Each shelf of a delivery robot rests on a steel frame, and this is the frame's rear end piece, between shelf and posts. Two a robot, 4,000 a year. Datum: the middle of its upper edge, on which the shelf's sheet lies.

The frame's members run forward from it, level with that edge: two tubes 25.4 wide and 31.75 high, 50 mm either side of the middle, and two flat bars of 25.4 x 9.5 mm, 184.3 mm either side.

The two posts are centred 110 mm either side, their faces 0.6 mm behind. On its centreline each has three M8 threads for this shelf's hand knob, 45, 70 and 95 mm below the datum with the shelf at its highest, so that it can also be set 25 or 50 mm lower. Each also has an upright slot 6.4 mm wide, 12 mm to the robot's right of that line, from 17 to 73 mm below. With the knobs out, something in that slot must guide and catch the shelf.

A knob carries 270 N; a bar's end up to 250 N. Goods below need the space from 76 mm down.

The main forces lie in one upright plane, so a flat plate on edge is the right shape: S235, 6.35 mm thick, laser-cut and welded to the members.

Its depth follows the load. The body is 320 mm wide and 40 deep, which leaves 8 mm below the tubes for a weld. From tube to knob it bends with 270 x 60 = 16,200 N mm, about 10 MPa.

Outside the body only a strip 9.5 mm high runs on to the flat bars, 394 mm over all. This is the weakest place: 250 N, 24 mm out, on 96 mm³ gives 63 MPa, still well under the steel's 235.

Two ears, 48 mm wide, go down to 60 mm, for the 9 mm knob holes at 45 mm. An M6 thread beside each hole, 20 mm down, takes the guide screw that runs in the post's slot. Both threads lie to the same side of their holes, as the slots do. Inner corners are rounded by 3 mm.

CAD program (build123d, mm):

```python
"""Rear yoke, drawn lying flat: the origin is the middle of its upper edge on the face toward the posts; x points to the robot's left, y up, z forward."""

import math
from build123d import *

SIDES = (1, -1)
DOWN = (0, 0, -1)
PITCH = {3: 0.5, 4: 0.7, 5: 0.8, 6: 1, 8: 1.25}
CLEAR = {3: 3.4, 4: 4.5, 5: 5.5, 6: 6.6, 8: 9}
CORE = {3: 2.5, 4: 3.3, 5: 4.2, 6: 5, 8: 6.8}
PLATE = 6.35
POST_X = (136, 110)
YOKE_W, YOKE_BODY, YOKE_H = 394, 320, 40
EAR_W = 48
EAR_H = 60
KNOB_DROP = 45
GUIDE_X = 12
GUIDE_DROP = 20
GUIDE_D = 6
FLAT_BAR = (25.4, 9.525)


def tan(degrees):
    return math.tan(math.radians(degrees))


def facing(point, way):
    return Plane(origin=point, z_dir=way).location


def turned(profile):
    """A body of revolution about z from (radius, z) corners."""
    with BuildPart() as solid:
        with BuildSketch(Plane.XZ):
            Polygon(*profile, align=None)
        revolve(axis=Axis.Z)
    return solid.part


def drilled(at, along, d, depth, **more):
    """One line of a hole table."""
    return {"at": tuple(at), "along": tuple(along), "d": d, "depth": depth, **more}


def tapped(at, along, size, depth):
    """A metric thread so deep, in a hole drilled three pitches deeper."""
    return drilled(at, along, CORE[size], depth + 3 * PITCH[size], tap=size, tap_depth=depth)


def tapped_through(at, along, size, thickness):
    return tapped(at, along, size, thickness + 2 * PITCH[size])


def bores(table):
    """What the holes of a table take away."""
    solids = []
    for hole in table:
        r, deep = hole.get("ream", hole["d"]) / 2, hole["depth"]
        mouth = hole.get("tap", 2 * r) / 2
        sunk = hole.get("countersink", 0) / 2
        side = [(sunk, 0), (mouth, sunk - mouth)] if sunk else [(mouth, 0)]
        if "tap" in hole:
            side += [(mouth, hole["tap_depth"]), (r, hole["tap_depth"])]
        profile = [(0, -0.5), (side[0][0], -0.5), *side, (r, deep), (0, deep + r * tan(31))]
        solids.append(turned(profile).moved(facing(hole["at"], hole["along"])))
    return solids


def flat_piece(outline, t, holes=(), table=()):
    """A plate with cut holes (place, diameter) and drilled ones."""
    with BuildPart() as plate:
        with BuildSketch():
            add(outline)
            for at, d in holes:
                with Locations(at):
                    Circle(d / 2, mode=Mode.SUBTRACT)
        extrude(amount=t)
        if table:
            add(bores(table), mode=Mode.SUBTRACT)
    return plate.part


def guide_places(end):
    """On the front (0) or rear (1) yoke; the rear posts stand turned about."""
    return [(s * POST_X[end] + SIDES[end] * GUIDE_X, -GUIDE_DROP) for s in SIDES]


def yoke_table(end):
    return [tapped_through((*at, PLATE), DOWN, GUIDE_D, PLATE) for at in guide_places(end)]


end = 1

with BuildSketch() as outline:
    Rectangle(YOKE_W, FLAT_BAR[1], align=(Align.CENTER, Align.MAX))
    Rectangle(YOKE_BODY, YOKE_H, align=(Align.CENTER, Align.MAX))
    with Locations(*[(s * POST_X[end], 0) for s in SIDES]):
        Rectangle(EAR_W, EAR_H, align=(Align.CENTER, Align.MAX))
    fillet(outline.vertices().filter_by(lambda v: v.Y < -1), 3)

result = flat_piece(outline.sketch, PLATE, [((s * POST_X[end], -KNOB_DROP), CLEAR[8]) for s in SIDES], yoke_table(end))
```
